One part is to carry the sensors that look ahead of a delivery robot, so that they keep their aim to each other. Datum: floor under the drive axle, nose toward −y. The sensors stand at z = 108.

- Hangs from four M4 spacers at x = ±120, y = −252 and −208, ending at z = 108.
- Scanner at (0, −319): 3.4 mm holes on 56 × 36, screwed from above.
- Two cameras at (±174, −292), turned outward 32 degrees: M3 threads in their undersides, 26 mm apart.
- Two floor-sensor brackets at (±94, −331), turned outward 13 degrees: two holes each, 20 mm apart and 24 mm behind that point, screwed from above.
- A caster well round (0, −230) has a radius of 64 mm at z = 105 and widens downward.
- The frame's side plates, at x = ±154 to ±164, reach forward to y = −266.
- The bumper, pushed in, reaches (±40, −346), (±133, −331), (±188, −307) and (±234, −271).
- Sensors weigh under 0.5 kg. 100 a year.

The sensors need a common flat face and almost no strength, so this is a laser-cut 3 mm aluminium sheet with no bends. At 100 a year it needs no tool, and one cut places the outline and the clearance holes together.

The caster well takes the middle, which makes the plate a horseshoe. Its inner edge passes 67 mm ahead of the swivel axis, about 3 mm clear of the well. Two legs run back outside the well to the rear spacers. The front edge follows the bumper's pushed-in line just behind it, so a knock on the nose doesn't strike the plate.

Scanner and brackets are screwed from above, so their holes are tapped M3 in the sheet and need no nuts. The cameras have their own threads and get 3.4 mm clearance holes for screws from below. The spacers' holes are 4.5 mm. The plate is painted black, since it lies behind a window.

CAD program (CadQuery, mm):

```python
"""Sensor plate. x and y are the brief's; z = 0 is the plate's underside, 105 above the floor."""

import cadquery as cq

FRONT_Y = -230
SENSOR_T, SENSOR_POSTS = 3, (240, 44)  # the plate hangs on spacers under the bridge, a cross bar of the frame
SENSOR_OUTLINE = ((40, -345), (120, -332), (170, -314), (212, -285), (204, -271), (133, -271), (133, -199), (90, -199), (70, -278), (40, -297))
SCANNER_Y, SCANNER_HOLES = -319, (56, 36)
CAMERA_AT = (174, -292)
CAMERA_TURN = 32
CAMERA_HOLES = 26
LOOK_AHEAD = (94, -331, 13)
BRACKET_SCREWS = ((-10, 24), (10, 24))


def corners(width, length, at=(0, 0)):
    return [(at[0] + x * width / 2, at[1] + y * length / 2) for x in (-1, 1) for y in (-1, 1)]


def both_sides(half):
    """An outline from its half at +x."""
    return [*half, *[(-x, y) for x, y in reversed(half) if x]]


def left_and_right(spot):
    """The places of a pair, from (x, y, turn) on the left side."""
    return [cq.Location((s * spot[0], spot[1], 0), (0, 0, 1), s * spot[2]) for s in (1, -1)]


def in_plan(places, spots):
    return [(place * cq.Location((x, y, 0))).toTuple()[0][:2] for place in places for x, y in spots]


BRACKETS = left_and_right(LOOK_AHEAD)
CAMERAS = left_and_right((*CAMERA_AT, CAMERA_TURN))
CAMERA_SCREWS = in_plan(CAMERAS, [(s * CAMERA_HOLES / 2, 0) for s in (-1, 1)])
SENSOR_SCREWS = corners(*SENSOR_POSTS, (0, FRONT_Y))
SCANNER_SCREWS = corners(*SCANNER_HOLES, (0, SCANNER_Y))
SENSOR_TAPS = SCANNER_SCREWS + in_plan(BRACKETS, BRACKET_SCREWS)


plate = (
    cq.Workplane("XY")
    .polyline(both_sides(SENSOR_OUTLINE))
    .close()
    .extrude(SENSOR_T)
    .edges("|Z")
    .fillet(5)
    .faces(">Z")
    .workplane(origin=(0, 0, 0))
    .pushPoints(SENSOR_SCREWS)
    .hole(4.5)
    .pushPoints(CAMERA_SCREWS)
    .hole(3.4)
    .pushPoints(SENSOR_TAPS)
    .hole(3)
)

result = plate
```
